A firefighting robot carries two headlights in its 3 mm steel nose, and each needs a ring that keeps the lamp in its hole and guards the glass from knocks. Measured from the nose's outer face, the lamp has a flange 83 mm across and 4 mm high, and a 69 mm lens that bulges to 9 mm; four M5 screws pass through the nose on a 98 mm circle, at 45 degrees to the vertical. The ring meets water, foam and smoke, must leave the lens clear, and may reach 75 mm from the lamp's axis; 80 are needed a year.

The ring has to reach over the flange without covering the lens. I turn it from 6061-T6 tube, since a solid bar would lose its whole middle as chips, and anodise it black against water and glare.

A recess 84 mm across and 4 mm deep takes the flange with 0.5 mm of play all round. Above it the opening narrows to 70 mm, so a lip 6 mm thick overlaps the flange by 6.5 mm and still clears the lens. The ring is 10 mm high, which puts its face 1 mm above the top of the glass: a flat obstacle hits the screw heads, which stand above that face, and then the ring, but not the glass. A 3 mm chamfer opens the mouth for the beam.

The outside is 114 mm. With 5.5 mm holes on the 98 mm circle, that leaves 4.2 mm of metal toward the recess and 5.2 mm toward the rim, and the screw heads sit wholly on the flat face.

CAD program (build123d, mm):

```python
"""Lamp bezel."""

import math
from functools import cache
from build123d import *

CLEAR = {3: 3.4, 4: 4.5, 5: 5.5, 6: 6.6, 8: 9, 10: 11, 12: 13.5, 20: 22}
BEZEL_D = 114
BEZEL_T = 10
BEZEL_PCD = 98
LAMP_FLANGE = 83
LENS_D = 70
CHAMBER = 780
HIGH = (Align.CENTER, Align.CENTER, Align.MAX)


def polar(r, degrees):
    return r * math.cos(math.radians(degrees)), r * math.sin(math.radians(degrees))


def ring(pcd, count, start=0, about=(0, 0)):
    return [(about[0] + x, about[1] + y) for x, y in (polar(pcd / 2, start + k * 360 / count) for k in range(count))]


def neighbours(items):
    return zip([items[-1], *items[:-1]], items, [*items[1:], items[0]])


def chamfered(profile):
    """(radius, z) corners of a turned profile that is given as (diameter, z[, chamfer])."""
    corners = []
    for before, (d, z, *size), after in neighbours(profile):
        for other in (before, after) if size else ():
            way = Vector((other[0] - d) / 2, other[1] - z).normalized() * size[0]
            corners.append((d / 2 + way.X, z + way.Y))
        if not size:
            corners.append((d / 2, z))
    return corners


def turned(profile):
    return Face(Wire.make_polygon([(r, 0, z) for r, z in chamfered(profile)]))


def holes(points, d, plane=Plane.XY, depth=None):
    """Holes along the plane's normal: through, or so deep below the plane."""
    with Locations(*[plane.location * Pos(*p) for p in points]):
        Cylinder(d / 2, depth or 2 * CHAMBER, align=HIGH if depth else Align.CENTER, mode=Mode.SUBTRACT)


BEZEL = [(LAMP_FLANGE + 1, 0), (BEZEL_D, 0, 0.5), (BEZEL_D, BEZEL_T, 2), (LENS_D, BEZEL_T, 3), (LENS_D, 4), (LAMP_FLANGE + 1, 4)]


@cache
def make_lamp_bezel():
    with BuildPart() as bezel:
        revolve(turned(BEZEL))
        holes(ring(BEZEL_PCD, 4, 45), CLEAR[5])
    return bezel.part


result = make_lamp_bezel()
```
